We need the core of a small mower's front wheel. It joins two ball bearings to a soft tyre that is moulded over it afterwards.

Take the wheel's middle plane as zero, outboard positive. The bearings are 608s, 22 mm outside and 7 wide, at -11 to -4 and 0 to 7; a 4 mm spacer keeps their inner rings apart. Both are pressed in from their own side and must stay put without glue. The finished wheel is 70 mm in diameter and 35 wide, and the tyre wants at least 5 mm of rubber under the tread.

The wheel carries up to 130 N in a knock and turns at 105 rpm in wet grass and grit. Two per mower makes 20,000 a year.

The hub has to grip two bearings and survive a second moulding. PA6 does only the second for good: it stands the heat of the tyre's melt, but it swells in the wet and lets go of the rings. So the hub is moulded in PBT, which gives a little round a pressed ring, melts at about 225 °C and hardly swells. The tyre's designer is asked for a TPU grade that bonds to PBT.

The bearing seats are moulded at 21.92 mm, 0.08 under the ring, which stretches the plastic by 0.4 %. In PA6 that press doesn't last: even in ordinary damp air it grows by about 0.6 %, which widens a seat by 0.13 mm and leaves the ring 0.05 mm loose, and wet grass makes it worse. PBT grows by less than 0.1 %, or 0.02 mm, which leaves 0.06 mm of the press in the wet. Chamfers of 0.5 mm lead the rings in. A 4 mm shoulder between the seats stops both outer rings at the same distance as the spacer, so tightening the axle doesn't load the balls sideways.

The rim is 58 mm in diameter, 28 wide and 3 thick, which leaves 6 mm for the tread. A 3 mm web ties it to the bearing boss, whose wall is about 3 mm, so all sections cool alike. The rim falls away by 0.2 mm on each side of its middle. The mould parts there, and both halves pull off without slides.

CAD program (OpenSCAD, mm):

```openscad
// Caster hub, moulded in PBT; PA6 would swell and let go of the bearings.

$fn = 96;

eps = 0.01;
CASTER_R = 35;
LEAD_IN = 0.5;  // chamfer of a bore
PRESS = 0.08;   // by how much a moulded seat is under its bearing
AXLE_BEARINGS = [-11, 0];

FELLOE_R = CASTER_R - 9;

inner = AXLE_BEARINGS[0];
outer = AXLE_BEARINGS[1];
seat = (22 - PRESS) / 2;
mouth = 22 / 2 + LEAD_IN;
fillet_r = 1;

// Half section (r, z) of rim, web and hub, with fillets along the web.
module body_section() {
    offset(r = -fillet_r) offset(delta = fillet_r)
        polygon([
            [CASTER_R - 6.2, -14],
            [CASTER_R - 6, 0],
            [CASTER_R - 6.2, 14],
            [FELLOE_R + 0.2, 14],
            [FELLOE_R, outer - 0.5],
            [14, outer - 0.5],
            [13.8, outer + 7],
            [seat / 2, outer + 7],
            [seat / 2, inner],
            [13.8, inner],
            [14, inner + 7.5],
            [FELLOE_R, inner + 7.5],
            [FELLOE_R + 0.2, -14]
        ]);
}

// Half section of both bearing seats, their lead-ins and the bore between them.
module bore_section() {
    polygon([
        [0, inner - eps],
        [mouth, inner - eps],
        [mouth, inner],
        [seat, inner + mouth - seat],
        [seat, inner + 7],
        [9.6, inner + 7],
        [9.5, outer],
        [seat, outer],
        [seat, outer + 7 - (mouth - seat)],
        [mouth, outer + 7],
        [mouth, outer + 7 + eps],
        [0, outer + 7 + eps]
    ]);
}

rotate_extrude()
    difference() {
        body_section();
        bore_section();
    }
```
